Structural tube between a robot's elbow and its wrist reducer. Distances are from the elbow's joint face.

- Elbow, at 0: twelve M12 threads on a 218 mm circle and two 10 mm dowels on the same circle, opposite each other. Screws can only come from the wrist side.
- Reducer, at 640 mm: 190 mm spigot, 8 mm long; twelve M8 screws on 215 mm, coming from the reducer. Its input end, 60 mm across, reaches 20 mm into the tube.
- A 45 mm shaft turns along the middle. The reducer's grease must not get past it into the tube: house a 45 x 72 x 8 mm lip seal.
- Two M8 clip points on top, at 190 and 440 mm.

The elbow drive can bend it with 9,300 N m. Stay under 20 kg, as the elbow has hardly any torque to spare. 200 a year.

With 9,300 N m and a 20 kg limit, I choose a round hollow casting in A356. The tube is 136 mm outside and 104 mm inside: 9,300 N m / 162,500 mm³ = 57 MPa at most. It comes to about 15 kg; the same shape in iron would weigh about 40 kg.

It is sand-cast upright, nearly all of it a body of revolution round one core. Both ends flare into flanges, and only the joint faces, the seats, the ring under the rear screws and the holes are machined.

The rear flange is 23 mm thick and 254 mm across. Just in front of it the body narrows to 172 mm, so screws can be brought in from the side. Their washers bear on a machined ring, which spreads the preload on the soft metal. The front flange is 27 mm thick, so the M8 screws get long threads. Behind it an inner wall holds the lip seal, its floor 38 mm from the front face. Two low bosses carry the clip threads.

The part in build123d (millimetres):

```python
"""Forearm, lying along x with z up. The elbow's joint face is at x = 280, and the reducer's at x = 920."""

from collections import namedtuple
from functools import cache
from math import acos, cos, radians, sin, tan
from build123d import *

WAYS = {"+X": Vector(1, 0, 0), "-X": Vector(-1, 0, 0), "+Y": Vector(0, 1, 0),
        "-Y": Vector(0, -1, 0), "+Z": Vector(0, 0, 1), "-Z": Vector(0, 0, -1)}
FINE = {18: 1, 22: 1.5, 25: 1.5, 30: 2}  # fine pitches
PITCH = {4: 0.7, 5: 0.8, 6: 1, 8: 1.25, 10: 1.5, 12: 1.75, 14: 2, 16: 2, 20: 2.5, 24: 3} | FINE  # ISO 261
CLEARANCE = {4: 4.5, 5: 5.5, 6: 6.6, 8: 9, 10: 11, 12: 13.5, 16: 17.5, 20: 22}  # ISO 273
COUNTERBORE = {5: 10, 6: 11, 8: 15, 10: 18, 12: 20, 16: 26, 20: 33}  # DIN 974
Holes = namedtuple("Holes", "points way d depth thread sink ream", defaults=(0, None, False))
Seat = namedtuple("Seat", "at way d height void fit chamfered", defaults=(0, False, True))  # round, from its floor up; void: as cored
Mouth = namedtuple("Mouth", "at way d lead")  # the chamfer where a bore meets a face
Backface = namedtuple("Backface", "at way d rim height")  # the back of a flange, from d out to its rim
Land = namedtuple("Land", "at way corners height free past", defaults=(False, 0))  # a milled flat; free: open all round


def spot(axis, level, u=0, v=0):
    """A point at a level along an axis; u and v are the other two coordinates, in the order x, y, z."""
    return {"X": (level, u, v), "Y": (u, level, v), "Z": (u, v, level)}[axis[-1]]


def polar(radius, angle, about=(0, 0)):
    return about[0] + radius * cos(radians(angle)), about[1] + radius * sin(radians(angle))


def circle_of(count, pcd, first=0, about=(0, 0), omit=()):
    return [polar(pcd / 2, first + 360 * k / count, about) for k in range(count) if k not in omit]


def grid(us, vs, about=(0, 0)):
    return [(about[0] + u, about[1] + v) for u in us for v in vs]


def oblong(u0, u1, v0, v1, radius=0):
    return [(u, v, radius) if radius else (u, v) for u, v in ((u0, v0), (u1, v0), (u1, v1), (u0, v1))]


def drilled(pattern, way, level, d, depth, ream=False):
    return Holes([spot(way, level, *p) for p in pattern], way, d, depth, ream=ream)


def cleared(pattern, way, level, size, depth, sunk=0):
    """Clearance holes for screws of a size, counterbored if sunk."""
    sink = (COUNTERBORE[size], sunk) if sunk else None
    return Holes([spot(way, level, *p) for p in pattern], way, CLEARANCE[size], depth, sink=sink)


def tapped(pattern, way, level, size, length):
    """Tapped holes, drilled three pitches deeper than their thread."""
    return Holes([spot(way, level, *p) for p in pattern], way, size, length + 3 * PITCH[size], length)


def lead_in(seat):
    """The chamfer at the mouth of a seat that something fits into."""
    return SEAT_LEAD * (1 if seat.height > 8 else 0.5) if seat.fit and seat.chamfered else 0


STOCK = 3
SEAT_LEAD = 1
J4_CASE_BOLTS = circle_of(12, 215, 15)
SHAFT_SEAL = (45, 72, 8)
ELBOW_FRONT = 280
FRONT_SEAL_X = 882
SEAL_SEAT = SHAFT_SEAL[2] + SEAT_LEAD
SEAL_BACK = 5
SEAL_CORE = SHAFT_SEAL[1] - 2 * STOCK
FOREARM_FLANGE, FOREARM_END, FOREARM_BORE = 303, 920, 104
FOREARM = [(FOREARM_BORE / 2, ELBOW_FRONT - STOCK), (127, ELBOW_FRONT - STOCK), (127, FOREARM_FLANGE + STOCK, 5), (86, FOREARM_FLANGE + STOCK, 12), (73, 335, 30), (73, 362, 4), (68, 368, 4),
           (68, 815, 4), (75, 822, 4), (75, 862, 25), (102, 893, 6), (119, 893, 5), (119, FOREARM_END + STOCK), (86, FOREARM_END + STOCK), (86, 900, 10),
           (79, FRONT_SEAL_X + SEAL_SEAT + 2, 6), (SEAL_CORE / 2, FRONT_SEAL_X + SEAL_SEAT + 2), (SEAL_CORE / 2, FRONT_SEAL_X - SEAL_BACK), (62, FRONT_SEAL_X - SEAL_BACK, 7), (FOREARM_BORE / 2, 835, 20)]
FOREARM_BOLTS = circle_of(12, 218, 15)
FOREARM_DOWELS = circle_of(2, 218)
FOREARM_BOSSES, FOREARM_BOSS_TOP = (470, 720), 73
FOREARM_CUTS = {
    "rear": Seat((ELBOW_FRONT, 0, 0), "-X", 264, STOCK, FOREARM_BORE),
    "dowels": drilled(FOREARM_DOWELS, "-X", ELBOW_FRONT, 10, 14, ream=True),
    "bolt face": Backface((FOREARM_FLANGE, 0, 0), "+X", 190, 254, STOCK),
    "bolts": cleared(FOREARM_BOLTS, "+X", FOREARM_FLANGE, 12, FOREARM_FLANGE - ELBOW_FRONT),
    "front": Seat((FOREARM_END, 0, 0), "+X", 248, STOCK, 172),
    "spigot": Seat((FOREARM_END - 10, 0, 0), "+X", 190, 10, 172, True),
    "seal face": Seat((FRONT_SEAL_X + SEAL_SEAT, 0, 0), "+X", 86, 2, SEAL_CORE),
    "seal": Seat((FRONT_SEAL_X, 0, 0), "+X", SHAFT_SEAL[1], SEAL_SEAT, SEAL_CORE, True),
    "case": tapped(J4_CASE_BOLTS, "+X", FOREARM_END, 8, 30),
    "bosses": tapped(grid(FOREARM_BOSSES, [0]), "+Z", FOREARM_BOSS_TOP, 8, 7)}
CUT = Mode.SUBTRACT


def plane_at(axis, level):
    """The sketch plane across an axis, with the coordinates that spot() takes."""
    return {"X": Plane.YZ.offset(level), "Y": Plane.XZ.offset(-level), "Z": Plane.XY.offset(level)}[axis[-1]]


def outline(corners):
    """A face through corners (u, v) or (u, v, radius)."""
    points, edges, turns = [Vector(*c[:2]) for c in corners], [], []
    for k, (corner, here) in enumerate(zip(corners, points)):
        if len(corner) < 3:
            turns.append((here, None, here))
            continue
        back, on = (points[k - 1] - here).normalized(), (points[(k + 1) % len(points)] - here).normalized()
        half = acos(back.dot(on)) / 2
        leg, rise = corner[2] / tan(half), corner[2] / sin(half) - corner[2]
        turns.append((here + back * leg, here + (back + on).normalized() * rise, here + on * leg))
    for (first, crown, last), (following, _, _) in zip(turns, turns[1:] + turns[:1]):
        if crown is not None:
            edges.append(Edge.make_three_point_arc(first, crown, last))
        if (following - last).length > 1e-6:
            edges.append(Edge.make_line(last, following))
    return Face(Wire(edges))


def turned(profile, axis="Z", about=(0, 0), mode=Mode.ADD, arc=360, place=Location()):
    """Revolves a profile of (radius, level) or (radius, level, fillet) about an axis."""
    with BuildPart() as feature:
        revolve(Plane.XZ * outline(profile), Axis.Z, arc)
    add(place * Plane(spot(axis, 0, *about), z_dir=WAYS["+" + axis]).location * feature.part, mode=mode)


def listed(cuts):
    return list(cuts.values()) if isinstance(cuts, dict) else cuts if isinstance(cuts, list) else [cuts]


def outward(way):
    return WAYS[way] if isinstance(way, str) else Vector(way)


def hole_profile(holes):
    r = holes.d / 2
    mouth = [(holes.sink[0] / 2, 1), (holes.sink[0] / 2, -holes.sink[1]), (r, -holes.sink[1])] if holes.sink else [(r, 1)]
    if holes.thread:
        core = r - PITCH[holes.d] / 2
        return [(0, 1), *mouth, (r, -holes.thread), (core, -holes.thread), (core, -holes.depth), (0, -holes.depth - 0.6 * core)]
    if holes.ream:
        mouth, r = [*mouth, (r, -holes.depth), (r - 0.25, -holes.depth)], r - 0.25
    return [(0, 1), *mouth, (r, -holes.depth - 0.5), (0, -holes.depth - 0.5 - 0.6 * r)]


def round_profile(cut):
    r = cut.d / 2
    if isinstance(cut, Backface):
        return oblong(r, cut.rim / 2 + 1, 0, cut.height + 0.5)
    if isinstance(cut, Mouth):
        return [(r - 0.5, -cut.lead - 0.5), (r + cut.lead + 0.5, 0.5), (r - 0.5, 0.5)]
    if isinstance(cut, Seat) and lead_in(cut):
        return [(0, 0), (r, 0), (r, cut.height - lead_in(cut)), (r + lead_in(cut) + 0.5, cut.height + 0.5), (0, cut.height + 0.5)]
    return oblong(0, r, 0, cut.height + 0.5 * isinstance(cut, Seat))


def machine(cuts):
    """Cuts seats, chamfers, faces and hole patterns."""
    tools = []
    for cut in listed(cuts):
        way = outward(cut.way)
        if isinstance(cut, Holes):
            drill = Solid.revolve(Plane.XZ * outline(hole_profile(cut)), 360, Axis.Z)
            tools += [Plane(p, z_dir=way).location * drill for p in cut.points]
        elif not isinstance(cut, Land):
            tools.append(Plane(cut.at, z_dir=way).location * Solid.revolve(Plane.XZ * outline(round_profile(cut)), 360, Axis.Z))
        else:
            flat = Face(outline(cut.corners).outer_wire().offset_2d(cut.past)) if cut.past else outline(cut.corners)
            tools.append(Solid.extrude(Pos(cut.at) * (plane_at(cut.way, 0) * flat), way * (cut.height + 0.5)))
    if tools:
        add(tools, mode=CUT)


def machined(casting, cuts):
    with BuildPart() as piece:
        add(casting)
        machine(cuts)
    return piece.part


@cache
def forearm_casting():
    with BuildPart() as forearm:
        turned(FOREARM, "X")
        for x in FOREARM_BOSSES:
            turned([(0, 60), (20, 60), (17, FOREARM_BOSS_TOP, 2), (0, FOREARM_BOSS_TOP)], "Z", (x, 0))
    return forearm.part


@cache
def make_forearm():
    return machined(forearm_casting(), FOREARM_CUTS)


result = make_forearm()
```
